A greeting robot's head stands on two slim plastic struts, left and right. This part is the load-bearing core of each. Datum in mm: floor z = 0, the robot's middle x = 0; right side given.

- Foot: against a steel cheek whose outer face is at x = 162, with M4 nuts at z = 112 and 138 and 3 mm pin holes at z = 100 and 150.
- Top: against the outer face, x = 42, of the arm that carries the head, with M4 nuts at z = 652 and 672 and pin holes at z = 640 and 684.
- The strut leans inward between them. At its waist, z = 625, it has 25 x 36 mm of room, shared with a 2.6 mm lead.
- Shell screws, 2.9 mm, cross it from front to back at (67, 490) and (49, 625), and must float by 1 mm.
- Loads: 5 N fore and aft at z = 904, or 100 N down at x = 133.
- 4,000 a year.

The core must be stiff in both directions and leave room for a lead, which points to a closed square tube: 14 x 14 x 1.2 mm, S235 steel. Two bends of 18 degrees, on a 60 mm radius, take it from x = 169 at the foot to x = 49 at the waist. All bends lie in one plane and every hole is symmetrical to it, so the same piece serves left and right.

The hard case is 100 N down, 84 mm outside the tube's top: 8,400 N mm. At the bolt holes the section modulus falls to about 122 mm³, which gives 69 MPa.

The screws clamp the inner wall only, through 4.5 mm holes; 8 mm holes in the outer wall let their heads in. The tube therefore isn't crushed. Pin holes, drilled after bending, set its lean. The shell screws pass 5.5 mm holes and float by 1.3 mm.

CAD program (FreeCAD, mm):

```python
"""Stiffener. The square tube in a strut, in its own plane y = 0."""

import math
import FreeCAD as App
import Part
from FreeCAD import Vector

STRUT_SCREW_Z = (490, 625)
STRUT_HOLE_D = 5.5
CHASSIS_SIDE = 162
M4_HOLE = 4.5
TUBE, TUBE_WALL, TUBE_R, TUBE_BEND_R, TUBE_LEAN = 14, 1.2, 2, 60, 18
TUBE_TOP_X = 49
TUBE_FOOT_Z = 92
TUBE_KNEE_Z = 175
TUBE_TOP_Z = 690
TUBE_BOLT_Z, YOKE_BOLT_Z, ACCESS_D = (112, 138), (652, 672), 8
TUBE_PIN_Z, YOKE_PIN_Z, PIN_D = (100, 150), (640, 684), 3  # spring pins set the lean of stiffener and yoke arm before the screws clamp them
TUBE_FOOT_X = CHASSIS_SIDE + TUBE / 2
TUBE_WAIST_Z = TUBE_KNEE_Z + (TUBE_FOOT_X - TUBE_TOP_X) / math.tan(math.radians(TUBE_LEAN))
X = Vector(1, 0, 0)
Y = Vector(0, 1, 0)
Z = Vector(0, 0, 1)


def bore(shape, places, way, d, length):
    return shape.cut([Part.makeCylinder(d / 2, length, at, way) for at in places])


def tube_x(z):
    return max(TUBE_TOP_X, TUBE_FOOT_X - max(z - TUBE_KNEE_Z, 0) * math.tan(math.radians(TUBE_LEAN)))


def tube_path():
    lean = math.radians(TUBE_LEAN)
    reach = TUBE_BEND_R * math.tan(lean / 2)  # from a corner to the ends of its bend
    along = Vector(-math.sin(lean), 0, math.cos(lean)) * reach
    to_mid = Vector(math.cos(lean / 2), 0, math.sin(lean / 2)) * TUBE_BEND_R
    knee = Vector(TUBE_FOOT_X, 0, TUBE_KNEE_Z)
    waist = Vector(TUBE_TOP_X, 0, TUBE_WAIST_Z)
    knee_start, knee_end = knee - Z * reach, knee + along
    waist_start, waist_end = waist - along, waist + Z * reach
    knee_mid = knee_start - X * TUBE_BEND_R + to_mid
    waist_mid = waist_end + X * TUBE_BEND_R - to_mid
    return Part.Wire([
        Part.makeLine(Vector(TUBE_FOOT_X, 0, TUBE_FOOT_Z), knee_start),
        Part.Arc(knee_start, knee_mid, knee_end).toShape(),
        Part.makeLine(knee_end, waist_start),
        Part.Arc(waist_start, waist_mid, waist_end).toShape(),
        Part.makeLine(waist_end, Vector(TUBE_TOP_X, 0, TUBE_TOP_Z)),
    ])


def rounded_square(side, r):
    h = side / 2 - r
    corners = []
    for i, (sx, sy) in enumerate(((1, 1), (-1, 1), (-1, -1), (1, -1))):
        centre = Vector(TUBE_FOOT_X + sx * h, sy * h, TUBE_FOOT_Z)
        corners.append(Part.makeCircle(r, centre, Z, 90 * i, 90 * (i + 1)))
    edges = []
    for i, corner in enumerate(corners):
        edges += [Part.makeLine(corners[i - 1].Vertexes[-1].Point, corner.Vertexes[0].Point), corner]
    return Part.Wire(edges)


path = tube_path()
outer = path.makePipeShell([rounded_square(TUBE, TUBE_R)], True, False)
inner = path.makePipeShell([rounded_square(TUBE - 2 * TUBE_WALL, TUBE_R - TUBE_WALL)], True, False)
tube = outer.cut(inner).removeSplitter()
tube = bore(tube, [Vector(tube_x(z) - TUBE, 0, z) for z in TUBE_BOLT_Z + YOKE_BOLT_Z], X, M4_HOLE, 2 * TUBE)
tube = bore(tube, [Vector(tube_x(z), 0, z) for z in TUBE_BOLT_Z + YOKE_BOLT_Z], X, ACCESS_D, TUBE)  # the screws' heads pass the outer wall
tube = bore(tube, [Vector(tube_x(z) - TUBE, 0, z) for z in TUBE_PIN_Z + YOKE_PIN_Z], X, PIN_D, 2 * TUBE)
tube = bore(tube, [Vector(tube_x(z), -TUBE, z) for z in STRUT_SCREW_Z], Y, STRUT_HOLE_D, 2 * TUBE)

result = tube
Part.show(result)
```
